Each of two camera housings on a robot needs a front frame that holds its window. The housing is a stainless tube, 114 mm outside, its mouth bored to 109, 7 deep, and 108 behind that; the frame is welded to it. Measure from the tube's end, forward.

The window has a rim 91.6 across, which with its fittings stacks 6 mm high, and a step of 79.6 that points back into one housing, but forward on the other. It is bonded in. A bezel, 138 across, seats at 12 mm and keeps the window from blowing out; its six M5 screws lie on a 120 circle. One housing also carries a wiper on an M5 stud, 60 mm above the centre.

The housing is flameproof and tested at 15 bar, and no screw hole may open into it. Rain, foam, heat. 400 a year.

At 15 bar the window is pushed forward with up to 1.5 x 6,590 mm² = 9.9 kN, which the bezel's screws must hold: 1.65 kN each. Their M5 threads run through the full 12 mm flange.

That flange is 138 across. On the 120 circle the holes start 57.5 mm from the centre, just outside the tube's 57. So they can be drilled right through and still miss the flameproof room. A seventh hole at the top takes the wiper's stud; both housings get the same ring.

The weld runs in the corner between tube and flange, where the holes leave it 0.5 mm: a 2 mm fillet would run 1.5 mm into them. So the tube's designer is asked for an outside bevel of 2 mm x 45° on the tube's end, which leaves 0.5 of its 2.5 mm wall to butt on the flange. The weld fills that bevel and lies within the tube's 57. All seven holes are drilled and tapped after welding, as its heat would spoil threads so near. At 15 bar that seam carries 1.5 x 9,330 mm² = 14 kN on some 700 mm², or 20 N/mm².

A spigot of 108.8, 6 long, centres the ring in the tube for welding. In front, a 92 mm recess 6.2 deep holds the window's rim just under the bezel, and the 80 mm bore takes the step that points back. It is turned from 304, like the tube, and polished with it.

The model, in build123d:

```python
"""Window ring."""

import math
from build123d import *

CAMERA_D = 114
BEZEL_D = 138
BEZEL_CIRCLE = 120
BEZEL_BOLTS, WIPER_AT = 6, (0, BEZEL_CIRCLE / 2)
LOW = (Align.CENTER, Align.CENTER, Align.MIN)
CUT = Mode.SUBTRACT


def sin(degrees):
    return math.sin(math.radians(degrees))


def cos(degrees):
    return math.cos(math.radians(degrees))


def ring_of(d, count, start=0):
    """Points on a pitch circle."""
    return [(d / 2 * cos(start + 360 * k / count), d / 2 * sin(start + 360 * k / count)) for k in range(count)]


def turned(*points):
    """The half section of a round piece: corners (diameter, z) or (diameter, z, chamfer); a bare number is the radius of an arc to the next corner."""
    corners = [p for p in points if isinstance(p, tuple)]
    arcs = {sum(isinstance(q, tuple) for q in points[:k]): p for k, p in enumerate(points) if not isinstance(p, tuple)}
    spots, cut = [Vector(p[0] / 2, p[1]) for p in corners], []
    for k, p in enumerate(spots):
        near = (spots[k - 1], spots[(k + 1) % len(spots)])
        cut.append([p + (q - p).normalized() * corners[k][2] for q in near] if len(corners[k]) > 2 else [p])
    edges = []
    for k, corner in enumerate(cut):
        a, b = cut[k - 1][-1], corner[0]
        if k in arcs:
            r, chord = arcs[k], b - a
            rise = math.copysign(abs(r) - math.sqrt(r * r - chord.length**2 / 4), r)
            edges.append(Edge.make_three_point_arc(a, (a + b) / 2 + Vector(chord.Y, -chord.X).normalized() * rise, b))
        else:
            edges.append(Edge.make_line(a, b))
        if len(corner) == 2:
            edges.append(Edge.make_line(*corner))
    return Plane.XZ * Face(Wire(edges))


def rounds(plane, points, d, height, mode=Mode.ADD):
    """Round bosses that stand on a plane; a negative height goes into it."""
    with Locations(*[plane.location * Pos(*p, min(height, 0)) for p in points]):
        Cylinder(d / 2, abs(height), align=LOW, mode=mode)


def holes(plane, points, d, depth):
    """Holes that go into a face. Those of a thread's size are tapped."""
    rounds(plane, points, d, -depth, CUT)


def top(z):
    return Plane.XY.offset(z)


CAMERA_SEAT = CAMERA_D - 5
BEZEL_SCREWS = ring_of(BEZEL_CIRCLE, BEZEL_BOLTS)

with BuildPart() as p:
    revolve(turned((80, -6), (CAMERA_SEAT - 0.2, -6, 0.5), (CAMERA_SEAT - 0.2, 0), (BEZEL_D, 0, 1), (BEZEL_D, 12), (92, 12, 0.3), (92, 5.8), (80, 5.8)))
    holes(top(12), [*BEZEL_SCREWS, WIPER_AT], 5, 12)  # drilled and tapped after the ring is welded to its tube

result = p.part
```
